The right wheel of a cleaning robot hangs on a swinging arm, which is also its gearbox; this is the arm's inner half. Measure in mm from the pivot axis (rearward, up) and outward from the inner face. A 24.4 diameter motor lies on the pivot axis, pointing outward, with screws 17 apart. Gears turn on 2 mm pins at (9.5, 9.5) and (28.9, 7.0), and the wheel's axle at (51, 0) in an 8 mm bush. A cover closes the box at 14; it carries the arm's outer pivot and, at (-2, 25), a horn 10.4 across for the wheel's spring. The arm pivots in a 29 bore, in a saddle 1.4 to 3.4 inward of the face and a cap 1.3 to 7.5, and drops 24° onto a ledge 17.9 below the pivot, 7 to 13 behind it. When up, it meets a stop 21.2 above the axle and passes on a 150 N footstep. A light switch with its beam at (77, 17) and a 5 mm slot centred at 12.5 must report the drop after about 18°. Grit and hair are everywhere. 150,000 a year.

Since the motor lies on the pivot axis, one tube can hold the motor and be the inner bearing. A collar of 28.6 mm runs in the 29 mm saddle, with the motor inside it, so the motor barely moves as the arm swings.

The rest is a closed tray in ABS. Its outline follows the gears at 0.8 to 0.9 mm from their tips, with 1.8 mm side walls and a 2 mm floor, which keeps grit out and the arm slim. The stop meets the wall straight above the axle, so a footstep doesn't bend the arm along its length.

Pins press into 1.97 mm blind seats and the bush into 7.92 mm. Four ears take the cover's screws, and the lowest one lands on the ledge. A 2 mm sector flag reaches through the light switch and leaves the beam at 18°. Everything draws along the axles, so two plain mould halves do.

The model, in CadQuery:

```python
"""Right gear case. From the pivot axis and the inner face, x runs rearward, y down and z outward; the left case is built first, with y up, and mirrored."""

import math
import cadquery as cq

WALL = 2
DRAFT = 0.6
TAPER = math.tan(math.radians(DRAFT))
SIDES = (-1, 1)                                 # of the motor's axis, for its two screws
CLEAR = 3.2
SMALL_PILOT = 1.8
PRESS = 0.08                                    # interference of the bronze bush in plastic
FORK_H = 5
FORK_BEAM = 2.5
WHEEL_X = 23
WHEEL_D = 65
AXLE_Z = WHEEL_D / 2
ARM = 51
PIVOT_X = WHEEL_X - ARM
CASE_DEPTH = 14
CASE_WALL = 1.8
WHEEL_STAGES = [(0.5, 10, 44), (0.6, 13, 52), (0.8, 13, 45)]   # module, pinion, wheel: 61 to 1
COLLAR_D = 28.6
DOWN_EAR, EAR_D, HORN_LOBE = (16, -9), 6.4, (-1, 21)
CASE_EARS = [(-17.5, 0), DOWN_EAR, (-11.5, 24), (68, 17)]
LIFT_FORK, LIFT_TRIP = (46.5, 108.5, 47), 18    # the flag leaves the beam at this swing, when the wheel has dropped 16
WHEEL_MOTOR_D = 24.4
WHEEL_MOTOR_HOLES = 17
BUSH_D = 8
BUSH_L = 4
PIN_SEAT = 1.97


def polar(r, angle, about=(0, 0)):
    return about[0] + r * math.cos(math.radians(angle)), about[1] + r * math.sin(math.radians(angle))


def heading(a, b):
    return math.degrees(math.atan2(b[1] - a[1], b[0] - a[0]))


def meet(a, ra, b, rb):
    """The point ra from a and rb from b, on the left of the line from a to b."""
    d = math.dist(a, b)
    return polar(ra, heading(a, b) + math.degrees(math.acos((ra * ra + d * d - rb * rb) / (2 * ra * d))), a)


def centres(stage):
    module, pinion, wheel = stage
    return module * (pinion + wheel) / 2


def tip_r(module, count):
    return module * (count / 2 + 1)


FIRST_AXIS = polar(centres(WHEEL_STAGES[0]), 45)
WHEEL_AXES = [(0, 0), FIRST_AXIS, meet(FIRST_AXIS, centres(WHEEL_STAGES[1]), (ARM, 0), centres(WHEEL_STAGES[2])), (ARM, 0)]
WHEEL_MOTOR_SCREWS = [polar(s * WHEEL_MOTOR_HOLES / 2, 135) for s in SIDES]


def lobes(rounds, blend, z):
    """The outline round a cluster of circles (centre, radius), with the necks between them blended."""
    here, angle, points, seen = min(rounds, key=lambda c: c[0][0] - c[1]), 180, [], []
    while True:
        (a, ra), necks = here, []
        for b, rb in rounds:
            if abs(ra - rb) < math.dist(a, b) < ra + rb + 2 * blend:
                centre = meet(b, rb + blend, a, ra + blend)
                necks.append(((heading(a, centre) - angle) % 360, centre, (b, rb)))
        turn, centre, there = min(necks)
        start, end = polar(ra, angle + turn, a), polar(there[1], heading(there[0], centre), there[0])
        via = polar(ra, angle + turn / 2, a)
        if (here, there) in seen:
            break
        seen.append((here, there))
        points += [via, start, polar(blend, heading(centre, ((start[0] + end[0]) / 2, (start[1] + end[1]) / 2)), centre), end]
        here, angle = there, heading(there[0], centre)
    path = [cq.Vector(x, y, z) for x, y in [*points[1:], via, points[1]]]
    return cq.Wire.assembleEdges([cq.Edge.makeThreePointArc(*path[i:i + 3]) for i in range(0, len(path) - 2, 2)])


def drafted_lobes(rounds, blend, z0, z1):
    """A cluster that has its size at z0 and narrows by the draft to z1."""
    inset = TAPER * abs(z1 - z0)
    narrow = [(centre, r - inset) for centre, r in rounds]
    return cq.Workplane(obj=cq.Solid.makeLoft([lobes(rounds, blend, z0), lobes(narrow, blend + inset, z1)], True))


def discs(places, d, z0, z1):
    return cq.Workplane("XY", origin=(0, 0, z0)).pushPoints(places).circle(d / 2).extrude(z1 - z0)


def holes(body, places, d, z0, z1, lead=0.3, taper=TAPER):
    """Cored holes from their mouth at z0 to z1, with a lead-in."""
    way, end = math.copysign(lead, z1 - z0), d / 2 - taper * abs(z1 - z0)
    core = (
        cq.Workplane("XZ")
        .polyline([(0, z0), (d / 2 + lead, z0), (d / 2, z0 + way), (end, z1), (0, z1)])
        .close()
        .revolve(360, (0, 0), (0, 1))
    )
    for x, y in places:
        body = body.cut(core.translate((x, y, 0)))
    return body


def seats(body, places, d, z0, z1, lead=0.3):
    """Holes without draft, for pins, bushes and shafts."""
    return holes(body, places, d, z0, z1, lead, 0)


def case_rounds(grow):
    radii = [14.2, tip_r(*WHEEL_STAGES[0][::2]) + 0.8, tip_r(*WHEEL_STAGES[1][::2]) + 0.6, tip_r(*WHEEL_STAGES[2][::2]) + 0.6]
    return [(axis, r + grow) for axis, r in zip(WHEEL_AXES, radii)] + [(HORN_LOBE, 8.5 + grow)]


def lift_flag():
    """A sector that stays in the lift switch's beam over sills and rugs, and leaves it only near the end of the swing."""
    beam = (LIFT_FORK[0] + FORK_BEAM - PIVOT_X, LIFT_FORK[2] + FORK_H / 2 - AXLE_Z)
    r, low, high = math.hypot(*beam) + 2.3, heading((0, 0), beam) - 1.5, heading((0, 0), beam) + LIFT_TRIP
    return (
        cq.Workplane("XY", origin=(0, 0, CASE_DEPTH - WALL))
        .moveTo(60, 13)
        .lineTo(*polar(r - 15, low))
        .lineTo(*polar(r, low))
        .threePointArc(polar(r, (low + high) / 2), polar(r, high))
        .lineTo(*polar(r - 8, high))
        .close()
        .extrude(WALL)
    )


def make_left_case():
    ears = [(ear, EAR_D / 2) for ear in CASE_EARS]
    collar = cq.Workplane("XY").workplane(invert=True).circle(COLLAR_D / 2).extrude(9, taper=DRAFT)
    motor_pocket = cq.Workplane("XY", origin=(0, 0, -9.1)).circle((WHEEL_MOTOR_D + 0.4) / 2).extrude(9.1, taper=DRAFT)
    body = (
        drafted_lobes(case_rounds(CASE_WALL) + ears, 1.5, CASE_DEPTH, 0)
        .union(lift_flag())
        .cut(drafted_lobes(case_rounds(0), 3.3, CASE_DEPTH + 0.1, WALL))
        .union(discs([(0, 0)], 31.5, 0.5, -1.1))
        .union(collar)
        .cut(motor_pocket)
        .union(discs(WHEEL_AXES[1:2], 4.6, 1, 3.7))
        .union(discs(WHEEL_AXES[2:3], 4.6, 1, 3))
        .union(discs(WHEEL_AXES[3:], 11.5, 1, BUSH_L - 1))
    )
    body = seats(body, WHEEL_AXES[1:2], PIN_SEAT, 3.7, 1, 0.2)
    body = seats(body, WHEEL_AXES[2:3], PIN_SEAT, 3, 1, 0.2)
    body = seats(body, WHEEL_AXES[3:], BUSH_D - PRESS, BUSH_L - 1, -1)
    body = body.cut(discs([(0, 0)], 6.5, -0.5, 3)).cut(discs(WHEEL_MOTOR_SCREWS, CLEAR, -0.5, 3))
    return holes(body, CASE_EARS, SMALL_PILOT, CASE_DEPTH, 1.5, 0.2)


part = make_left_case()

result = part.mirror("XZ")
```
